A descender's front plate, 3 mm thick, swings on one of these nuts and latches under a second. One design should serve both places, so we need 40,000 a year for 20,000 products.

Take the nut's seat as datum. An M8 x 1.25 stainless bolt, fitted with thread lock, reaches 8 mm past it and is tightened to 12 Nm. The seat is either a 6061-T6 aluminium face with an 8.2 mm hole or a steel washer.

At the pivot the plate has a 12.3 mm hole and turns through 118°. It needs 0.1 to 0.5 mm of end play with the nut tight. At the latch, a notch 12.6 mm wide slides in from the side, and the nut must keep the plate from lifting. Mud and water get everywhere.

The nut has to clamp hard and yet leave the plate free, so it stands on its own shoulder. The shoulder is 12 mm in diameter and 3.25 mm long, which gives a 3 mm plate 0.25 mm of play. The pivot hole has 0.3 mm of clearance, and the notch 0.3 mm a side.

Above it is a hexagon 15 mm across flats and 4.7 mm high. Its underside is chamfered 0.8 mm, which leaves a flat of 14.2 mm to hold the plate and helps the notch to slide under. The thread runs through the full 7.95 mm, about one diameter, and the bolt's tip ends flush.

At 12 Nm the bolt pulls about 7.5 kN. On the shoulder's 53 mm² that is 142 MPa, which 6061-T6 bears.

For 40,000 a year I cold form it from 304 wire, then pierce and tap it. The thread has a 90° countersink at both ends, 8.8 mm wide at the outer one and 8.2 mm at the seat. The bolt enters from the seat, where a sharp first thread would be easy to cross and could lift a burr into the clamped face. At 8.2 mm the countersink is no wider than the hole in the aluminium, so the shoulder keeps its 53 mm². At 8.8 mm it would keep only 45 mm², and the pressure would rise to 167 MPa.

The model, in CadQuery:

```python
"""Shoulder nut."""

from math import cos, radians
import cadquery as cq

SHEET = 3
PLAY = 0.25  # end play of the front plate
BOLT_D = 8
NUT_AF, NUT_H, NUT_CHAMFER = 15, 4.7, 0.8
SHOULDER_D = 12
SHOULDER_L = SHEET + PLAY
SHOULDER_EDGE = 0.2
NUT_SEAT_D = 14.2
EDGE = 0.4  # countersink of the thread's outer end, a side
SEAT_EDGE = 0.1  # the same at the seat, where the bolt enters; no wider than the aluminium's hole

NUT_TOP, NUT_CORNER = SHOULDER_L + NUT_H, NUT_AF / 2 / cos(radians(30))
# the chamfer cones pass through the hexagon's corners and run on to twice their height
NUT_PROFILE = [
    (SHOULDER_D / 2 - SHOULDER_EDGE, 0),
    (SHOULDER_D / 2, SHOULDER_EDGE),
    (SHOULDER_D / 2, SHOULDER_L),
    (NUT_SEAT_D / 2, SHOULDER_L),
    (2 * NUT_CORNER - NUT_SEAT_D / 2, SHOULDER_L + 2 * NUT_CHAMFER),
    (2 * NUT_CORNER - (NUT_AF / 2 - 0.1), NUT_TOP - 2 * NUT_CHAMFER),
    (NUT_AF / 2 - 0.1, NUT_TOP),
]

turned = (
    cq.Workplane("XZ")
    .polyline([(0, 0), *NUT_PROFILE, (0, NUT_TOP)])
    .close()
    .revolve(360, (0, 0, 0), (0, 1, 0))
)

nut = (
    cq.Workplane("XY")
    .polygon(6, 2 * NUT_CORNER)
    .extrude(NUT_TOP)
    .intersect(turned)
    .faces(">Z")
    .workplane(origin=(0, 0, NUT_TOP))
    .cskHole(BOLT_D, BOLT_D + 2 * EDGE, 90)
    .faces("<Z")
    .edges(cq.selectors.RadiusNthSelector(0))
    .chamfer(SEAT_EDGE)
)

result = nut
```
